Seed beads circulate in this part while a user holds a hooked needle among them; the hook stands 14 mm off its shank. It is spun by hand to 200 rpm and holds 80 g of beads, about 50 cm³, in no more than 60% of its volume. Take the underside as datum. A 6 mm steel tube runs up the axis, drives the part and carries it on a 45° flare that widens from 6 mm at 1 mm height to 8 mm at the datum. A fixed block lies 2 mm below. A flat lid, 77 mm across and centred by the tube within 0.4 mm, rests on top, and must lie no higher than 33 mm to leave room for fingers. The width limit is 105 mm. Someone may lean on it with 100 N. 20,000 a year, without moulds.

Spinning beads climb the wall, so the trough needs an overhanging lip. Without moulds, that means turning: beech, routed to a blank, then rim, trough, boss and hole turned in one chucking for balance.

- **Trough.** It is 79 mm across under a 70.5 mm mouth, so the lip overhangs by 4.25 mm. With a 5 mm floor and 30.5 mm height it holds about 102 cm³, and the charge fills half.
- **Boss.** It keeps beads from the centre, where they would hardly move, and gives the tube 27 mm of glued length. It ends 2.5 mm below the lid. The hook has about 27 mm beside it.
- **Corners.** Radii of 12 mm at the wall and 7 mm at the boss let the tool and the beads sweep round.
- **Hole.** It is 6.1 mm across, countersunk to 8 mm. The flare bears on 21 mm²: 4.8 MPa under 100 N, against about 7 MPa for beech across the grain.

CAD program (CadQuery, mm):

```python
"""Bowl."""

from math import radians, sqrt, tan
import cadquery as cq

EDGE = 0.3  # eased edges of the wood
BOWL_D, BOWL_H, BELLY_Z = 91, 30.5, 15.5
FOOT_D, RIM_D, MOUTH_D = 74.5, 75, 70.5
RIM_R = 4  # the belly rolls over into the rim
TROUGH_D, FLOOR = 79, 5  # the trough is wider than the mouth, so the lip keeps the beads in
WALL_R, LIP_R = 12, 3  # hollow of the wall, and its blend into the lip
BOSS_D, BOSS_H, BOSS_TAPER = 26, 28, 10  # across at the floor
DOME_R, COVE_R = 6, 7  # at the top and the foot of the boss
SPINDLE_SEAT_D = 6.1  # glued
FLARE_D, FLARE_ANGLE = 8, 45  # the bowl sits on the tube's flared foot
WALL_CENTRE = (TROUGH_D / 2 - WALL_R, FLOOR + WALL_R)


def nearest(point):
    return cq.selectors.NearestToPointSelector((*point, 0))


def bowl_section():
    """Half of the bowl's section: x is the radius, y the height."""
    boss_foot = (BOSS_D / 2, FLOOR)
    boss_top = (BOSS_D / 2 - (BOSS_H - FLOOR) * tan(radians(BOSS_TAPER)), BOSS_H)
    wall_foot = (WALL_CENTRE[0], FLOOR)
    lip = (MOUTH_D / 2, WALL_CENTRE[1] + sqrt(WALL_R**2 - (MOUTH_D / 2 - WALL_CENTRE[0]) ** 2))
    foot, rim, mouth = (FOOT_D / 2, 0), (RIM_D / 2, BOWL_H), (MOUTH_D / 2, BOWL_H)
    return (
        cq.Sketch()
        .segment(foot, (0, 0))
        .segment((0, 0), (0, BOSS_H))
        .segment((0, BOSS_H), boss_top)
        .segment(boss_top, boss_foot)
        .segment(boss_foot, wall_foot)
        .arc(wall_foot, (TROUGH_D / 2, WALL_CENTRE[1]), lip)
        .segment(lip, mouth)
        .segment(mouth, rim)
        .arc(rim, (BOWL_D / 2, BELLY_Z), foot)
        .assemble()
        .reset()
        .vertices(nearest(boss_top)).fillet(DOME_R).reset()
        .vertices(nearest(boss_foot)).fillet(COVE_R).reset()
        .vertices(nearest(lip)).fillet(LIP_R).reset()
        .vertices(nearest(rim)).fillet(RIM_R).reset()
        .vertices(nearest(mouth)).chamfer(EDGE).reset()
    )


section = bowl_section()
bowl = (
    cq.Workplane("XZ")
    .placeSketch(section)
    .revolve(360, (0, 0, 0), (0, 1, 0))
    .faces("<Z")
    .workplane(origin=(0, 0, 0))
    .cskHole(SPINDLE_SEAT_D, FLARE_D, 2 * FLARE_ANGLE)
)

result = bowl
```
